There's an opening, 26 × 42 mm, in the underside of a robot's wrist, through which a fitter reaches the motor plugs. It needs a lid. Datum is the middle of the opening.

Round it is a flat machined pad, 50.3 × 66.3, with four M4 threads, 9 deep, at ±18 and ±26. A 1 mm rubber gasket goes between, pressed to 0.8. The wrist moves in and out of machine doors, so nothing may stand more than 10 mm off the pad or catch on things, screw heads included. It is splashed with coolant now and then. Two hundred a year.

The lid is a plain plate of 48 × 64 × 8 in 6061-T6. It stays about 1.2 mm inside the pad all round, and with the gasket it stands 8.8 mm off it.

The thickness comes from the screws. Their 4 mm heads are sunk 4.5 deep, so they lie below the surface and can't catch, and 3.5 mm is left under them to clamp the gasket. Such a stiff plate also presses the gasket evenly between screws that are up to 52 mm apart. The sealing face is 11 mm wide on every side of the opening.

The corners are rounded to 6 mm, and the outer rim has a 1 mm chamfer all round. Left square, that rim would be a sharp edge 8.8 mm off the pad, and could still hang on a door. The chamfer leaves 1 mm of flat beside the counterbores. The lid is milled from a block: outline, chamfer and counterbores come from the same side, and there is no tool to buy. It is then anodised black against coolant.

The model, in FreeCAD:

```python
"""Plug hatch."""

import FreeCAD as App
import Part
from FreeCAD import Vector

CAP_SCREW = {  # ISO 4762: pitch, head, hexagon, clearance hole, counterbore
    3: (0.5, 5.5, 2.5, 3.4, 6.5), 4: (0.7, 7, 3, 4.5, 8), 5: (0.8, 8.5, 4, 5.5, 10), 6: (1, 10, 5, 6.6, 11),
    8: (1.25, 13, 6, 9, 15), 10: (1.5, 16, 8, 11, 17.5), 12: (1.75, 18, 10, 13.5, 20), 16: (2, 24, 14, 17.5, 26),
}


def passing(z, spots, size, depth, sink):
    """Cutters for counterbored clearance holes, down from a face at height z."""
    d, sink_d = CAP_SCREW[size][3:]
    cutters = []
    for x, y in spots:
        hole = Part.makeCylinder(d / 2, depth + 2, Vector(x, y, z - depth - 1))
        mouth = Part.makeCylinder(sink_d / 2, sink + 1, Vector(x, y, z - sink))
        cutters.append(hole.fuse(mouth))
    return cutters


def corners(along, across, x=0, y=0):
    return [(x + i * along / 2, y + j * across / 2) for i, j in ((1, 1), (-1, 1), (-1, -1), (1, -1))]


HATCH_SIZE = (48, 64)
HATCH_THICK = 8
HATCH_EDGE = 1  # chamfer of the outer rim, so that it can't hang on a door
HATCH_SPOTS = corners(36, 52)
HATCH_HOLES = passing(HATCH_THICK, HATCH_SPOTS, 4, HATCH_THICK, 4.5)
HATCH_RADIUS = 6

long, wide = HATCH_SIZE
hatch = Part.makeBox(long, wide, HATCH_THICK, Vector(-long / 2, -wide / 2, 0))
upright = [e for e in hatch.Edges if e.BoundBox.ZLength > HATCH_THICK / 2]
hatch = hatch.makeFillet(HATCH_RADIUS, upright)
rim = [e for e in hatch.Edges if abs(e.CenterOfMass.z - HATCH_THICK) < 1e-4]
hatch = hatch.makeChamfer(HATCH_EDGE, rim)
for cutter in HATCH_HOLES:
    hatch = hatch.cut(cutter)

result = hatch.removeSplitter()
Part.show(result)
```
